The front half of a robot's hip joint needs a cover that keeps fingers out of a moving drive, 100 a year. Measured from the hip axis and the robot's centre plane, a drive and its carrier ring, both 126 mm across, lie on the axis; the ring spans 0 to 14 mm to the right and has M3 threads in its rim 7 mm to the right, at 30° and 60° below straight ahead. Hubs enter from both sides, 90 mm across on the left and 58 mm on the right, and turn through 83°, the thigh's flanks leave 114 mm between them, a 63 mm disc rises from the ring to the turning torso 78 mm above the axis, and a second cover closes the rear half, meeting this one in the upright plane through the axis. It carries no load beyond knocks, indoors.

It has to close round a joint that is already assembled, which is why it is a half shell: its side openings are split at the axis and it goes on from the front. The edge stops 0.2 mm short of the meeting plane, for a 0.4 mm seam with the rear half.

Sintered PA12 makes the drum and the neck that grows out of it in one piece, with no mould for 100 a year. It is painted.

The drum is 133 mm across with a 2.5 mm wall, so it clears the drive by 1 mm. At 110 mm wide it leaves 2 mm to each thigh flank. The openings are 93 mm, 1.5 mm clear of the larger hub. The neck, 74 mm outside and 69 inside, clears the disc by 3 mm and ends level with the torso joint.

Two low bosses bridge the 1 mm gap to the ring, so the countersunk M3 screws pull against solid nylon and do not bend the wall.

The part in CadQuery (millimetres):

```python
"""Hip drum front cover."""

import math
import cadquery as cq

HIP_Z = 948
WAIST_Z = 1026  # output face of the waist drive
WALL = 2.5
SEAM = 0.4
DRUM_R, DRUM_X, STEM_R = 66.5, 55, 37

LEG_DRIVE_D = 126  # over gear and flange
CLEAR = {3: 3.4, 4: 4.5, 5: 5.5, 6: 6.6, 8: 9}
BOSS_D = 9
CARRIER_T = 14
HUB_D = 90
FAR = 2000


def drum_skin(inset=0):
    stem = cq.Workplane("XY").circle(STEM_R - inset).extrude(WAIST_Z - HIP_Z + (inset > 0))
    return (
        cq.Workplane("YZ", origin=(-DRUM_X + inset, 0, 0))
        .circle(DRUM_R - inset)
        .extrude(2 * (DRUM_X - inset))
        .edges("%CIRCLE")
        .fillet(4 - inset)
        .union(stem)
    )


DRUM_WAYS = [
    cq.Vector(0, math.cos(math.radians(a)), math.sin(math.radians(a)))
    for a in (210, 240)
]

cover = drum_skin().cut(drum_skin(WALL))
cover = cover.cut(
    cq.Workplane("YZ", origin=(-100, 0, 0)).circle((HUB_D + 3) / 2).extrude(200)
)

# screw bosses, with countersunk holes from outside
screw = 3
seat_r = DRUM_R - 0.3
for out in DRUM_WAYS:
    origin = out * seat_r + cq.Vector(-CARRIER_T / 2, 0, 0)
    seat = cq.Workplane(cq.Plane(origin=origin, xDir=(1, 0, 0), normal=out))
    boss = seat.workplane(offset=LEG_DRIVE_D / 2 - seat_r).circle(BOSS_D / 2).extrude(2)
    cover = (
        cover.union(boss)
        .copyWorkplane(seat)
        .pushPoints([(0, 0)])
        .cskHole(CLEAR[screw], 2 * 1.12 * screw, 90, depth=4)
        .cut(seat.circle(6.8 / 2).extrude(2))
    )

# front half, clear of the seam
front = cq.Workplane("XY").box(2 * FAR, FAR, 2 * FAR).translate((0, -(FAR + SEAM) / 2, 0))
result = cover.intersect(front)
```
